A toy robot's wheel is driven at 60 rpm through this last gear, which must also slip when a child twists the wheel, at about 0.35 N m. It turns on a 6.6 mm hub beside the hub's 15.8 mm disc, whose face is the datum and carries six radial ridges, 0.7 mm high, 1.88 mm wide and 3.48 mm long at the face, centred at 6 mm radius, with flanks 30 degrees from the axis; a coil spring, 12 mm outside and 10 mm inside, presses it there with 16 N from a seat 8.8 mm from the datum. An acetal pinion with 12 teeth of module 0.7, shifted +0.3, runs 15.4 mm away, from 2.1 mm on the disc's side to 5.5 mm on the spring's side, and the ratio is 32 to 12. The case is greased and closed; 100,000 a year.

The gear is half of a clutch: it turns with the hub until its grooves climb the ridges, then slides 0.7 mm against the spring and slips. So it has a loose 6.8 mm bore, and a boss that lengthens the bore on the spring's side and centres the spring.

It has 32 teeth of module 0.7, shifted -0.3 to suit the pinion at 15.4 mm. The teeth are 5.6 mm wide and end 4.5 mm on the spring's side, so after sliding 0.7 mm they still lie wholly on the pinion.

At slip the teeth carry 0.35 / 0.0112 = 31 N, spread over that width. I mould it in PA6, which is tough and runs well against acetal.

A recess on one side takes the disc, and one on the other takes the spring. Between them a 1.8 mm web holds the six grooves, cut 0.76 mm deep so that the ridges don't touch bottom.

CAD program (build123d, mm):

```python
"""Output gear. Turns and slides on the clutch hub. The disc's face, the datum, is at z = 2.1; the disc lies toward +z, the spring toward -z."""

import math
from build123d import *

DRAFT = 1.5
MODULE = 0.7
OUTPUT_TEETH = 32
SHIFT = 0.3
BACKLASH = 0.16
JOURNAL = 6.6
OUTPUT_FACE, CLUTCH_D, CLUTCH_WEB, CLUTCH_Z, RIDGES, RIDGE_HIGH, RIDGE_FLANK = (-2.4, 3.2), 15.8, 0.3, 2.1, 6, 0.7, 30


def lean(depth, degrees=DRAFT):
    return abs(depth) * math.tan(math.radians(degrees))


def inset(outline, by):
    """The outline with each side moved inward, and its roundings to match."""
    p = [Vector(q[0], q[1]) for q in outline]
    turn = math.copysign(1, sum(a.cross(b).Z for a, b in zip(p, p[1:] + p[:1])))
    out = []
    for i, q in enumerate(outline):
        a, b = (Vector(0, 0, turn).cross(v).normalized() for v in (p[i] - p[i - 1], p[(i + 1) % len(p)] - p[i]))
        moved = p[i] + (a + b) * (by / (1 + a.dot(b)))
        out.append((moved.X, moved.Y, *(r and max(r - by * a.cross(b).Z * turn / (1 + a.dot(b)), 0.3) for r in q[2:])))
    return out


def share(rounding, side):
    """The part of a side that a corner's rounding takes: half at most, and no sliver is left."""
    return rounding / side if rounding < 0.45 * side else 0.5


def shares(outline):
    return [tuple(share(q[2], math.dist(q[:2], o[:2])) if len(q) > 2 else 0 for o in (outline[i - 1], outline[(i + 1) % len(outline)])) for i, q in enumerate(outline)]


def spans(points, cuts, closed=True):
    """Control points of the lines and corner curves along a polygon."""
    out = []
    for i, (p, (before, after)) in enumerate(zip(points, cuts)):
        k = (i + 1) % len(points)
        start = p + (points[k] - p) * after
        if before and after:
            out.append([p + (points[i - 1] - p) * before, p, start])
        if (closed or k) and after + cuts[k][0] < 0.999:
            out.append([start, points[k] + (p - points[k]) * cuts[k][0]])
    return out


def patched(rings, cuts, rounds):
    """A solid through rings of points, with rounded corners along and between the rings."""
    faces, columns = [], list(zip(*(spans(ring, cuts) for ring in rings)))
    for column in columns:
        rails = [spans(list(rail), rounds, closed=False) for rail in zip(*column)]
        for net in zip(*rails):
            corners = [net[0][0], net[0][-1], net[-1][-1], net[-1][0]]
            flat = len(net) == len(net[0]) == 2 and abs((corners[1] - corners[0]).cross(corners[2] - corners[0]).normalized().dot(corners[3] - corners[0])) < 1e-9
            faces.append(Face(Wire.make_polygon(corners)) if flat else Face.make_bezier_surface([list(rail) for rail in net]))
    for end in (0, -1):
        faces.append(Face(Wire([Edge.make_bezier(*c[end]) if len(c[end]) > 2 else Edge.make_line(*c[end]) for c in columns])))
    return Solid(Shell(faces))


def slab(outline, z0, z1, draft=DRAFT):
    """The outline on z0, drawn to z1 and narrowing on the way."""
    rings = [[Vector(q[0], q[1], z) for q in shape] for z, shape in ((z0, outline), (z1, inset(outline, math.copysign(lean(z1 - z0, abs(draft)), draft))))]
    return patched(rings, shares(outline), [(0, 0), (0, 0)])


def oblong(x, y, width, height, rounding=0.0):
    return [(x + i * width / 2, y + j * height / 2, rounding) for i, j in ((-1, -1), (1, -1), (1, 1), (-1, 1))]


def post(at, d, z0, z1, draft=1.0):
    """A round post or hole of diameter d on z0, narrowing toward z1."""
    base, height = Plane((*at, z0), x_dir=(0.6, 0.8, 0), z_dir=(0, 0, z1 - z0)), abs(z1 - z0)
    return Solid.make_cone(d / 2, d / 2 - height * math.tan(math.radians(draft)), height, base) if draft else Solid.make_cylinder(d / 2, height, base)


def cut(*shapes):
    add(shapes, mode=Mode.SUBTRACT, clean=False)


def join(*shapes):
    add(shapes, clean=False)


def funnel(at, d, mouth, way, deep=0.4):
    """The lead-in of a hole that runs that way from its mouth."""
    return post(at, d + 2 * deep + 0.2, mouth - 0.1 * way, mouth + (deep + 0.1) * way, 45)


def gear(teeth, module, shift, z0, z1):
    """An involute spur gear, 20 degrees, with a tooth on +x."""
    pitch, angle = teeth * module / 2, math.radians(20)
    base, root, tip = pitch * math.cos(angle), pitch - (1.25 - shift) * module, pitch + (0.95 + shift) * module
    involute = lambda a: math.tan(a) - a
    half = lambda r: (module * (math.pi / 2 + 2 * shift * math.tan(angle)) - BACKLASH / 2) / (2 * pitch) + involute(angle) - involute(math.acos(min(base / r, 1)))
    edges = []
    for k in range(teeth):
        at = lambda r, side, n=k: Vector(r, 0, z0).rotate(Axis.Z, math.degrees(2 * math.pi * n / teeth + side * half(r)))
        edges += [Edge.make_three_point_arc(at(root, -1), at(pitch, -1), at(tip, -1)), Edge.make_line(at(tip, -1), at(tip, 1)),
                  Edge.make_three_point_arc(at(tip, 1), at(pitch, 1), at(root, 1)), Edge.make_line(at(root, 1), at(root, -1, k + 1))]
    return Solid.extrude(Face(Wire(edges)), (0, 0, z1 - z0))


def ridges(play=0.0):
    """The clutch's radial ridges, or with play their grooves."""
    bar = slab(oblong(CLUTCH_D / 2 - 1.9, 0, 3.6 + 4 * play, 2 + 2 * play), CLUTCH_Z + 0.1, CLUTCH_Z - RIDGE_HIGH - 2 * play, RIDGE_FLANK)
    return [Rot(0, 0, 360 * k / RIDGES) * bar for k in range(RIDGES)]


with BuildPart() as piece:
    join(gear(OUTPUT_TEETH, MODULE, -SHIFT, *OUTPUT_FACE))
    cut(post((0, 0), CLUTCH_D + 0.6, CLUTCH_Z, 4, -3), post((0, 0), CLUTCH_D + 0.6, CLUTCH_WEB, -3, -3), *ridges(0.03))
    join(post((0, 0), 9.4, CLUTCH_WEB, -3.5))
    cut(post((0, 0), JOURNAL + 0.2, -4, 4, 0), funnel((0, 0), JOURNAL + 0.2, CLUTCH_Z, -1, 0.3))

result = piece.part
```
